This housing joins a robot's elbow joint to its forearm roll joint and holds both drives. Datum: the elbow axis; x along the forearm, y left, z up.

- Elbow reducer: seat at y = -28, 110 mm body, sixteen M5 on a 123 circle. Its motor's face lies 50 mm behind the seat, 70 pilot, M5 on a 90 circle.
- Roll reducer: axis at y = 0, z = 130, seat at x = 166, 115 body, 142 flange, twelve M5 on a 132 circle.
- Roll motor: 50 pilot, M4 on a 70 circle, shaft parallel to the roll axis at 56 mm. Its pinion is 48 across and meshes with a wheel behind the reducer.
- A turning 28 mm cable sleeve comes through the roll axis to the back and needs a 28 × 40 × 7 seal. Behind the seal, a cable bush with a 43 mm collar enters the same bore by 4 mm.
- Fittings, each on two M4: a cable splitter on z = 105 (x = 83, y = -22 and x = 49, y = 12), an air valve on z = 205 (x = 140, y = ±17), a socket bracket on y = 91 (x = 131, z = 131 and 149) and a zero mark on each of y = ±75 (x = 156, z = 124 and 136). Each reducer also needs an M6 grease nipple, and the roll gears an M10 × 1 drain plug.
- Two stops, 32 mm across and at y = -59 to -39, meet the housing 103 mm from the elbow axis with 6 kN, on faces that stand 28.5° and 71.5° up from x.
- Loads: 360 N m of tilt at the roll seat, 612 N m at the elbow.
- The housing's weight loads the shoulder. 1,500 a year.

Weight out here costs shoulder torque, so the housing is aluminium A356, sand cast and milled.

It is two crossed barrels, each 142 mm across. The roll barrel thus matches its reducer's flange, and its 13.5 mm wall holds the M5 threads. A neck joins the barrels, and haunches on both sides lead its load into the roll barrel's wall. The right haunch ends in faces radial to the elbow axis, so each meets its stop square.

The roll motor sits to the left, 53 mm out and 19 up, on the back of a side case. Its 50 mm pilot bore runs on 32 mm deep and breaks into the reducer's bore, where the gears mesh. As the pinion is 48 across, the motor comes out with it fitted.

The back wall is 11 to 13 mm thick, and 15 at the seal and the roll motor. The seal's bore takes 12 of that, and a 30 mm hole lets the sleeve through.

CAD program (FreeCAD, mm):

```python
"""Elbow housing. J1 to J4 are the robot's axes, counted from its base: turret, shoulder, elbow and forearm roll."""

import math
import FreeCAD as App
import Part
from FreeCAD import Vector

ELBOW_RISE = 130  # J3 to the J4 line
DRAFT = 1.5
LEAD = 0.5  # lead-in chamfer of bores and spigots
PITCH = {3: 0.5, 4: 0.7, 5: 0.8, 6: 1, 8: 1.25, 10: 1.5, 16: 2}
TAP_DRILL = {3: 2.5, 4: 3.3, 5: 4.2, 6: 5, 8: 6.8, 10: 8.5, 16: 14}
COUNTERBORE = {3: 6.5, 4: 8, 5: 10, 6: 11, 8: 14, 10: 18, 16: 32}


def facing(way, x=0, y=0, z=0):
    """The plane through a point that looks along an axis of the link."""
    normal = {"+x": Vector(1, 0, 0), "-x": Vector(-1, 0, 0), "+y": Vector(0, 1, 0), "-y": Vector(0, -1, 0), "+z": Vector(0, 0, 1), "-z": Vector(0, 0, -1)}[way]
    x_dir = Vector(0, 1, 0) if "x" in way else Vector(1, 0, 0)
    return App.Placement(Vector(x, y, z), App.Rotation(x_dir, normal.cross(x_dir), normal))


def polar(radius, angle):
    return radius * math.cos(math.radians(angle)), radius * math.sin(math.radians(angle))


def ring(diameter, count, start=0):
    return tuple(polar(diameter / 2, start + 360 * k / count) for k in range(count))


def grid(xs, ys):
    return tuple((x, y) for x in xs for y in ys)


# screw: size, length; case: bolt circle, size, length
ELBOW_MOTOR = {"frame": 80, "flange": 9, "pilot": 70, "circle": 90, "screw": (5, 20)}
ROLL_MOTOR = {"flange": 7, "pilot": 50, "circle": 70, "screw": (4, 14)}
J2_GEAR = {"rise": 34}
J3_GEAR = {"flange": 16, "body": 110, "depth": 30, "rise": 30, "case": (123, 5, 25), "gap": 50}
BORE_SPARE = 2  # a cycloidal reducer's bore is this much deeper than its body
J4_GEAR = {"outer": 142, "flange": 11, "body": 115}
PLUG_THREAD = 10
J2_SEAT_Y = -24
SPLIT_SIZE = (44, 44, 34)
NIPPLE_THREAD = 6
J3_SEAT = facing("-y", y=J2_SEAT_Y - J2_GEAR["rise"] + J3_GEAR["rise"])
J3_FACE = facing("+y", y=J3_SEAT.Base.y + J3_GEAR["gap"])
KNUCKLE_D, KNUCKLE_FACE = 142, 16
J4_SEAT = facing("+x", 166, 0, ELBOW_RISE)
BARREL_D = J4_GEAR["outer"]
BARREL_BACK, GEAR_FLOOR = 104, 117
MODULE = 1
PINION_TEETH = 46
WHEEL_TEETH = 66
CENTRES, PINION_ANGLE = MODULE * (PINION_TEETH + WHEEL_TEETH) / 2, 20
J4_FACE = facing("-x", 102, polar(CENTRES, PINION_ANGLE)[0], ELBOW_RISE + polar(CENTRES, PINION_ANGLE)[1])
BULGE, BULGE_FRONT, PINION_ROOM = 70, 147, 32
NECK_TOP = 102
NECK = ((40, -40), (94, 30), (156, 64), (156, NECK_TOP), (28, NECK_TOP), (-20, 55))
NECK_Y = (-25, 13)
STOP_ANGLES, STOP_INSIDE = (28.5, 71.5), 93  # the ends of the right haunch, which meet the upper arm's buffers
HAUNCH_Y, HAUNCH_FRONT, HAUNCH_BLEND = (-55, 40), 130, 25  # they lead the neck's load into the barrel's wall
SEAL_D = 40
SEAL_W = 7
SEAL_BOSS = 46
SLEEVE_D = 28
SLEEVE_BUSH = (43, 12, 4)  # shuts the way through J4 round its cables: flange, its length, and the length in the seal's bore
SEAL_DEPTH = SLEEVE_BUSH[2] + 1 + SEAL_W
ELBOW_SPLIT = facing("+z", 66, -5, NECK_TOP + 3)
VALVE = facing("+z", 140, 0, ELBOW_RISE + BARREL_D / 2 + 4)
VALVE_SIZE, VALVE_PAD = (30, 48, 30), (40, 52)
MARKS = [facing(way, 156, side * (BARREL_D / 2 + 4), ELBOW_RISE) for way, side in (("+y", 1), ("-y", -1))]
MARK_SIZE = (16, 24)
MARK_T = 4
BRACKET = facing("+y", 128, 91, 140)
BRACKET_T = 3
J3_NIPPLE, J4_NIPPLE = facing("+y", 0, J3_FACE.Base.y - 2, -49), facing("+y", 130, BRACKET.Base.y, 168)
J4_DRAIN = facing("-y", 126, 2 - BARREL_D / 2, ELBOW_RISE)  # lets the old grease out


def rod(plane, diameter, start, end, x=0, y=0):
    """A cylinder square to the plane."""
    bar = Part.makeCylinder(diameter / 2, abs(end - start), Vector(x, y, min(start, end)))
    return bar.transformed(plane.toMatrix())


def bore(plane, diameter, depth):
    """A bore under the plane, with its lead-in."""
    radius = diameter / 2
    points = [(0, 0), (radius + LEAD, 0), (radius, -LEAD), (radius, -depth), (0, -depth), (0, 0)]
    profile = Part.Face(Part.makePolygon([Vector(r, 0, h) for r, h in points]))
    return profile.revolve(Vector(0, 0, 0), Vector(0, 0, 1), 360).transformed(plane.toMatrix())


def drill(plane, spots, diameter, start, end):
    return Part.makeCompound([rod(plane, diameter, start, end, x, y) for x, y in spots])


def tap(plane, spots, size, length, grip):
    """The blind tapped holes under the joint face."""
    thread = math.ceil(length - grip + 1.5 * PITCH[size])
    drilled = math.ceil(thread + 2.5 * PITCH[size])
    return [drill(plane, spots, size, 1, -thread), drill(plane, spots, TAP_DRILL[size], 0, -drilled)]


def outline(points, radii, inset=0, z=0):
    """A polygon with a radius at each corner; an inset needs its points counterclockwise."""
    points = [Vector(x, y, z) for x, y in points]
    corners = []
    for k, (point, radius) in enumerate(zip(points, radii)):
        u = (point - points[k - 1]).normalize()
        v = (points[(k + 1) % len(points)] - point).normalize()
        turn, share = u.cross(v).z, 1 + u.dot(v)
        corner = point + Vector(-u.y - v.y, u.x + v.x, 0) * (inset / share)
        if radius:
            radius -= math.copysign(inset, turn)
        reach = radius * abs(turn) / share
        middle = corner + (v - u).normalize() * (radius * (math.sqrt(2 / share) - 1))
        corners.append((corner - u * reach, middle, corner + v * reach))
    edges = []
    for k, (start, middle, end) in enumerate(corners):
        edges.append(Part.makeLine(corners[k - 1][2], start))
        if radii[k]:
            edges.append(Part.Arc(start, middle, end).toShape())
    return Part.Wire(edges)


def oblong(width, height, radius, x=0, y=0):
    """Corners and radii of a rounded rectangle."""
    w, h = width / 2, height / 2
    return [(x - w, y - h), (x + w, y - h), (x + w, y + h), (x - w, y + h)], (radius,) * 4


def drafted(points, radii, y, height, edge=0, hollow=0):
    """A side view, laid at y and drawn toward -y with draft, or toward +y if the height is negative; its far edge is rounded.
    The hollow is the radius of a round cut about J3."""
    lean = abs(height) * math.tan(math.radians(DRAFT))
    lump = Part.makeLoft([outline(points, radii), outline(points, radii, lean, height)], True, True)
    if hollow:
        way = Vector(0, 0, 1 if height > 0 else -1)
        lump = lump.cut(Part.makeCone(hollow, hollow + lean, abs(height), Vector(0, 0, 0), way))
    if edge:
        lump = lump.makeFillet(edge, [e for e in lump.Edges if abs(e.CenterOfMass.z - height) < 0.01])
    return lump.rotated(Vector(0, 0, 0), Vector(1, 0, 0), 90).translated(Vector(0, y, 0))


def blended(body, lump, radius):
    """Adds the lump, and rounds the corners where it meets what is there."""
    joined = body.fuse(lump)
    shells = body.Shells + lump.Shells
    seam = []
    for edge in joined.Edges:
        first, last = edge.FirstParameter, edge.LastParameter
        spot = Part.Vertex(edge.valueAt(first + 0.4 * (last - first)))
        if all(spot.distToShape(shell)[0] < 0.001 for shell in shells):
            seam.append(edge)
    return joined.makeFillet(radius, seam)


def gear_bulge():
    """The side case of the J4 pinion."""
    back, z = J4_FACE.Base.x, J4_FACE.Base.z
    half, top = BULGE / 2, BRACKET.Base.y
    lean = top * math.tan(math.radians(DRAFT))
    profile = outline([(0, z - half - lean), (top, z - half), (top, z + half), (0, z + half + lean)], (0, 9, 9, 0))
    bulge = Part.Face(profile).extrude(Vector(0, 0, BULGE_FRONT + 5 - back))
    bulge = bulge.rotated(Vector(0, 0, 0), Vector(1, 1, 1), 120).translated(Vector(back, 0, 0))
    # the front leans back with the draft
    wedge = [(BULGE_FRONT + 2 * lean, -top), (BULGE_FRONT + 20, -top), (BULGE_FRONT + 20, 2 * top), (BULGE_FRONT - lean, 2 * top)]
    bulge = bulge.cut(Part.Face(outline(wedge, (0, 0, 0, 0))).extrude(Vector(0, 0, 400)))
    front = [
        e for e in bulge.Edges
        if e.CenterOfMass.y > 1 and all(abs(v.X - BULGE_FRONT - lean * (top - v.Y) / top) < 0.01 for v in e.Vertexes)
    ]
    return bulge.makeFillet(5, front)


def haunch_line():
    """Its two ends are radial to J3, so that each meets a buffer square; its top sweeps up into the barrel's back."""
    (front, rear), top, throat = [math.tan(math.radians(angle)) for angle in STOP_ANGLES], NECK_TOP - 1, BARREL_BACK + 3
    corners = [(0, 0), (HAUNCH_FRONT, HAUNCH_FRONT * front), (HAUNCH_FRONT, ELBOW_RISE), (throat, ELBOW_RISE), (throat, top - 7), (top / rear, top)]
    return corners, (0, HAUNCH_BLEND, 0, 0, HAUNCH_BLEND, 4)


def make_barrel():
    front = J4_SEAT.Base.x
    profile = outline([(BARREL_BACK, 0), (BARREL_BACK + 2, BARREL_D / 2), (front, BARREL_D / 2), (front, 0)], (0, 12, 0, 0))
    barrel = Part.Face(profile).revolve(Vector(0, 0, 0), Vector(1, 0, 0), 360)
    return barrel.rotated(Vector(0, 0, 0), Vector(1, 0, 0), 90).translated(Vector(0, 0, ELBOW_RISE))


def make_knuckle():
    radius, seat, slope = KNUCKLE_D / 2, J3_SEAT.Base.y, math.tan(math.radians(DRAFT))
    points = [(0, seat), (-radius - seat * slope, seat), (-radius, 0), (-radius + KNUCKLE_FACE * slope, KNUCKLE_FACE), (0, KNUCKLE_FACE)]
    return Part.Face(outline(points, (0, 0, 0, 5, 0))).revolve(Vector(0, 0, 0), Vector(0, 1, 0), 360)


def elbow_outside():
    near, far = [drafted(NECK, (0, 70, 0, 0, 40, 0), 0, -y, 4) for y in NECK_Y]
    elbow = blended(near.fuse(far), make_barrel(), 4)
    elbow = blended(elbow, make_knuckle(), 2.5)

    lumps = [drafted(*haunch_line(), 0, -y, 2, STOP_INSIDE) for y in HAUNCH_Y]
    size, face = ELBOW_MOTOR["frame"] + 4, KNUCKLE_FACE - 1
    lumps.append(drafted(*oblong(size, size, 9), face, face - J3_FACE.Base.y))
    lumps.append(drafted(*oblong(18, 24, 8, 0, J3_NIPPLE.Base.z + 3), face, face - J3_NIPPLE.Base.y))
    lumps.append(gear_bulge())
    back = J4_FACE.Base.x
    lumps.append(rod(facing("+x", 0, 0, ELBOW_RISE), SEAL_BOSS, back, BARREL_BACK + 4))
    for mark in MARKS:
        x, y = mark.Base.x, mark.Base.y
        lumps.append(drafted(*oblong(MARK_SIZE[0] + 2, MARK_SIZE[1] + 4, 4, x, ELBOW_RISE), y * 0.85, -y * 0.15))
    for pad, (length, width), foot in ((VALVE, VALVE_PAD, 20), (ELBOW_SPLIT, SPLIT_SIZE[:2], 12)):
        x, y, z = pad.Base.x, pad.Base.y, pad.Base.z
        block = [(x - length / 2, z - foot), (x + length / 2, z - foot), (x + length / 2, z + 3), (x - length / 2, z + 3)]
        above = Part.makeBox(length + 2, 2 * width, 9, Vector(x - length / 2 - 1, y - width, z))
        for side in (1, -1):
            lumps.append(drafted(block, (0, 0, 0, 0), 0, side * width / 2 - y).cut(above))

    for lump in lumps:
        elbow = elbow.fuse(lump)
    return elbow.removeSplitter()


def drive_bores():
    """The seats of a cycloidal reducer and of its motor, in line."""
    circle, size, length = J3_GEAR["case"]
    return [
        bore(J3_SEAT, J3_GEAR["body"], J3_GEAR["depth"] + BORE_SPARE),
        *tap(J3_SEAT, ring(circle, 16, 11.25), size, length, J3_GEAR["flange"]),
        bore(J3_FACE, ELBOW_MOTOR["pilot"], J3_GEAR["gap"] - J3_GEAR["depth"]),
        *tap(J3_FACE, ring(ELBOW_MOTOR["circle"], 4, 45), *ELBOW_MOTOR["screw"], ELBOW_MOTOR["flange"]),
    ]


def make_elbow_housing():
    elbow = elbow_outside()
    cuts = drive_bores()
    cuts.append(bore(J4_SEAT, J4_GEAR["body"], J4_SEAT.Base.x - GEAR_FLOOR))
    cuts += tap(J4_SEAT, ring(132, 12, 15), 5, 20, J4_GEAR["flange"])
    cuts.append(bore(J4_FACE, ROLL_MOTOR["pilot"], PINION_ROOM))
    cuts += tap(J4_FACE, ring(ROLL_MOTOR["circle"], 4, 45), *ROLL_MOTOR["screw"], ROLL_MOTOR["flange"])
    back = facing("-x", J4_FACE.Base.x, 0, ELBOW_RISE)
    cuts.append(bore(back, SEAL_D, SEAL_DEPTH))
    cuts.append(rod(back, SLEEVE_D + 2, -20, 0))
    cuts += tap(ELBOW_SPLIT, ((17, -17), (-17, 17)), 4, 45, SPLIT_SIZE[2])
    cuts += tap(VALVE, grid((0,), (-17, 17)), 4, 35, VALVE_SIZE[2] - 2)
    cuts += tap(BRACKET, grid((3,), (-9, 9)), 4, 8, BRACKET_T)
    for mark in MARKS:
        cuts += tap(mark, grid((0,), (-6, 6)), 4, 12, MARK_T)
    for nipple in (J3_NIPPLE, J4_NIPPLE):
        cuts.append(rod(nipple, NIPPLE_THREAD, 1, -28))
    cuts.append(rod(J4_DRAIN, COUNTERBORE[PLUG_THREAD], 0, 4))
    cuts.append(rod(J4_DRAIN, PLUG_THREAD, 1, -(BARREL_D - J4_GEAR["body"]) / 2))
    for cut in cuts:
        elbow = elbow.cut(cut)
    return elbow


result = make_elbow_housing()
Part.show(result)
```
